Behind the engine bay of a remote-controlled mower, this part separates the electrics from the engine and carries the batteries. It spans 592 mm between side plates. From the mid-plane, its front face and the box's floor level, the lid's underside is 246.5 mm up. The lid takes M5 screws at 0 and ±260 mm across, in front at 232 mm height, and behind at 159 mm depth and 66 mm height. Two 5.9 kg batteries stand centred 111.5 mm back, held by M6 bolts at ±202 mm; allow three times their weight. In the front wall (across, up), a control panel takes M5 screws at (±34, 177) and (±165, 37), looms need 40 mm grommet holes at (±250, 190), and deck leads a 30 mm one at (−262, 140). An M22 isolator faces rearward at (−243, 31). Water must not collect. Yearly need: 1,000.

Wall, battery floor and rear lip can be one sheet, which saves two long welds and ties the side plates together. I use 2 mm S235, laser-cut with all its holes and bent twice: a wall 244 mm high, a floor 159 mm deep and a lip 76 mm high. The two upstands stiffen the floor under 3 x 11.8 kg, about 350 N.

The wall stops 2.5 mm under the lid. The lip stands just inside the lid's rear face, so the same lip takes the lid's screws and the isolator.

A 2 mm sheet gives an M5 screw only two and a half threads, so the lid's holes are 6.4 mm for clinch nuts. Two 8 mm drains in the floor, 250 mm out on each side, let water go. The part is powder coated after it has been welded in.

CAD program (OpenSCAD, mm):

```openscad
// Bulkhead. The bay's rear wall, bent on into the battery tray. Origin: the foot of its front face.

$fn = 96;
eps = 0.01;

SIDES = [1, -1];  // left, right
CLEAR_5 = 5.5;  // clearance holes
CLEAR_6 = 6.6;
HALF = 300;  // to the side plates' outer faces
PLATE = 4;  // their thickness
INNER = HALF - PLATE;
COVER_T = 1.5;
TOP = 558;
REAR = 910;
REAR_LOW = 310;
BULKHEAD_Y = 749.5;
BULKHEAD_T = 2;
TRAY_LIP = 76;
LID_SCREWS_X = [-260, 0, 260];
LID_FRONT_Z = TOP - 16;
LID_REAR_Z = REAR_LOW + TRAY_LIP - 10;
DRAIN_AT = [250, 790];
DRAIN_D = 8;
GROMMET_X = 250;
GROMMET_Z = 500;
GROMMET_HOLE = 40;
CLINCH_5 = 6.4;  // clinch nuts: hole
DECK_GROMMET_AT = [-262, 450];
DECK_GROMMET_HOLE = 30;
PANEL_SCREWS = [for (p = [[34, 487], [165, 347]], s = SIDES) [s * p[0], p[1]]];
BATTERY_SIZE = [181, 77, 167];
BATTERY_Y = 861;
STRAP_T = 2;
PAD_SQUEEZED = 2.8;
STRAP_HALF = BATTERY_SIZE[0] + PAD_SQUEEZED;
STRAP_BOLT_X = STRAP_HALF + STRAP_T + 16;
ISOLATOR_AT = [-243, 341];
ISOLATOR_HOLE = 22.3;

depth = REAR - COVER_T - BULKHEAD_Y;
height = TOP - 4 - REAR_LOW;
bend_r = BULKHEAD_T;  // inner radius

// A hole along y through the sheet at y; z is measured from the floor.
module hole_y(x, y, z, d) {
    translate([x, y, z - REAR_LOW])
        rotate([90, 0, 0])
            cylinder(d = d, h = 4 * BULKHEAD_T, center = true);
}

// A hole down through the tray; y is measured from the bay's front.
module hole_z(x, y, d) {
    translate([x, y - BULKHEAD_Y, 0])
        cylinder(d = d, h = 4 * BULKHEAD_T, center = true);
}

// The area within one skin of the sheet, with bends of radius r.
module trough(r, top) {
    centre = bend_r + BULKHEAD_T;
    hull() {
        for (y = [centre, depth - centre])
            translate([y, centre]) circle(r);
        translate([centre - r, centre])
            square([depth - 2 * (centre - r), top - centre]);
    }
}

// The section of the bent sheet.
module section() {
    difference() {
        trough(bend_r + BULKHEAD_T, height);
        trough(bend_r, height + eps);
        translate([depth / 2, TRAY_LIP]) square([depth, height]);
    }
}

difference() {
    rotate([90, 0, 90])
        linear_extrude(2 * INNER, center = true)
            section();

    // front wall
    for (x = LID_SCREWS_X) hole_y(x, 0, LID_FRONT_Z, CLINCH_5);
    for (p = PANEL_SCREWS) hole_y(p[0], 0, p[1], CLEAR_5);
    for (s = SIDES) hole_y(s * GROMMET_X, 0, GROMMET_Z, GROMMET_HOLE);
    hole_y(DECK_GROMMET_AT[0], 0, DECK_GROMMET_AT[1], DECK_GROMMET_HOLE);

    // rear lip
    for (x = LID_SCREWS_X) hole_y(x, depth, LID_REAR_Z, CLINCH_5);
    hole_y(ISOLATOR_AT[0], depth, ISOLATOR_AT[1], ISOLATOR_HOLE);

    // tray floor
    for (s = SIDES) {
        hole_z(s * STRAP_BOLT_X, BATTERY_Y, CLEAR_6);
        hole_z(s * DRAIN_AT[0], DRAIN_AT[1], DRAIN_D);
    }
}
```
